This housing closes the clean side of a lint filter and also carries the waste bin below it. Datum: bin axis at the joint with the lid, z up.

- Lid: four raised pads with M4 holes at 87 mm radius, at 0, 90, 180 and 270 degrees. A foam ring, 146 to 164 mm in diameter, is squeezed under the joint.
- The filter's flange, 158 mm in diameter, lies below the joint.
- Above, a flat steel hanger takes four M4 screws at (-13.6, -37.2), (38.1, -10.9), (-44.0, 22.5) and (-26.3, 42.7).
- A hose of 26 mm bore, with a plain end 22 mm long, leaves upwards at (7.9, 34.1). It needs 95 mm above the roof to bend; the table is at z 193.
- Load: 130 N hanging from it, and 11 kPa of suction inside.
- 1,000 a year.

Suction and the hanging bin both load this part, and it needs a hose spigot, lugs and a sealing face. One ABS moulding gives all of them.

It is a cone, 160 mm wide at the base and 130 mm at the roof, so it resists suction by its shape and leaves the mould freely. At 84 mm high it keeps 109 mm for the hose. The walls are 3 mm. The roof is 4 mm, because the four hanger screws pull on it with about 33 N each on average, and suction presses on it with 11 kPa x 0.013 m² = 146 N.

The flange reaches 166 mm in diameter, so it presses on the outer 5 mm of the foam ring, and four lugs bring the screws to 87 mm radius. The spigot is 26.5 mm outside, to stretch the hose and seal it, and 22 mm long to match the hose's plain end. Its bore tapers slightly from 22 mm, so the core draws out from below.

The model, in FreeCAD:

```python
"""Dome. The clean side of the filter; the blower hose leaves by the spigot on top."""

from math import cos, radians, sin
import FreeCAD as App
import Part
from FreeCAD import Vector

UP = Vector(0, 0, 1)
DOWN = Vector(0, 0, -1)
CLEAR = {2.5: 2.9, 3: 3.4, 4: 4.5, 5: 5.5, 6: 6.6, 8: 9}  # clearance holes


def polar(r, angle, centre=(0, 0)):
    return (centre[0] + r * cos(radians(angle)), centre[1] + r * sin(radians(angle)))


HOSE_BORE = 26
CUFF = 22
SPIGOT_D, SPIGOT_BORE = HOSE_BORE + 0.5, 22
DOME_R, DOME_TOP_R, DOME_H, DOME_WALL, DOME_EDGE, DOME_SCREW_R, DOME_TURN = 80, 65, 84, 3, 5, 87, 13
DOME_ROOF = 4
DOME_SPIGOT_R, DOME_SPIGOT_ANGLE = 35, 90
HANGER_TURN = -50
HANGER_LOW = [(27, -29), (27, 29), (-40, -29), (-50, -4)]
DOME_HOLES = [polar(y, HANGER_TURN - DOME_TURN + 90, polar(x, HANGER_TURN - DOME_TURN)) for x, y in HANGER_LOW]
DOME_SPIGOT = polar(DOME_SPIGOT_R, DOME_SPIGOT_ANGLE - DOME_TURN)


def slot(start, end, d, height):
    """A round-ended bar along x, between two end centres."""
    r = d / 2
    edges = [
        Part.LineSegment(Vector(start, -r, 0), Vector(end, -r, 0)).toShape(),
        Part.Arc(Vector(end, -r, 0), Vector(end + r, 0, 0), Vector(end, r, 0)).toShape(),
        Part.LineSegment(Vector(end, r, 0), Vector(start, r, 0)).toShape(),
        Part.Arc(Vector(start, r, 0), Vector(start - r, 0, 0), Vector(start, -r, 0)).toShape(),
    ]
    return Part.Face(Part.Wire(edges)).extrude(Vector(0, 0, height))


def bell(r, top_r, height, edge):
    """A tapered round piece with its top edge rounded."""
    cone = Part.makeCone(r, top_r, height)
    return cone.makeFillet(edge, [e for e in cone.Edges if e.CenterOfMass.z > height - 0.01])


def holes(points, way, d, depth):
    """Flat-ended holes from each point along a direction."""
    return [Part.makeCylinder(d / 2, depth, p, way) for p in points]


def at_z(points, z):
    return [Vector(*p, z) for p in points]


flange = Part.makeCylinder(DOME_R + DOME_WALL, DOME_WALL)
lug = slot(DOME_SCREW_R - 8, DOME_SCREW_R, 13, DOME_WALL)
lugs = [lug.rotated(Vector(0, 0, 0), UP, 90 * k) for k in range(4)]
flange = flange.multiFuse(lugs).removeSplitter()

dome = flange.fuse(bell(DOME_R, DOME_TOP_R, DOME_H, DOME_EDGE)).removeSplitter()
root = [
    e for e in dome.Edges
    if isinstance(e.Curve, Part.Circle)
    and abs(e.CenterOfMass.z - DOME_WALL) < 0.01
    and DOME_TOP_R < e.Curve.Radius < DOME_R
]
dome = dome.makeFillet(1.5, root)

spigot = Part.makeCone(SPIGOT_D / 2, SPIGOT_D / 2 - 0.2, CUFF, Vector(*DOME_SPIGOT, DOME_H))
dome = dome.fuse(spigot).removeSplitter()

dome = dome.cut(bell(DOME_R - DOME_WALL, DOME_TOP_R - DOME_WALL + 0.7, DOME_H - DOME_ROOF, DOME_EDGE - DOME_WALL))
dome = dome.cut(Part.makeCone(SPIGOT_BORE / 2, SPIGOT_BORE / 2 - 0.3, CUFF + DOME_ROOF, Vector(*DOME_SPIGOT, DOME_H - DOME_ROOF)))
dome = dome.cut(holes(at_z(DOME_HOLES, DOME_H), DOWN, CLEAR[4], DOME_ROOF))
dome = dome.cut(holes(at_z([polar(DOME_SCREW_R, 90 * k) for k in range(4)], 0), UP, CLEAR[4], DOME_WALL))

result = dome.removeSplitter()
Part.show(result)
```
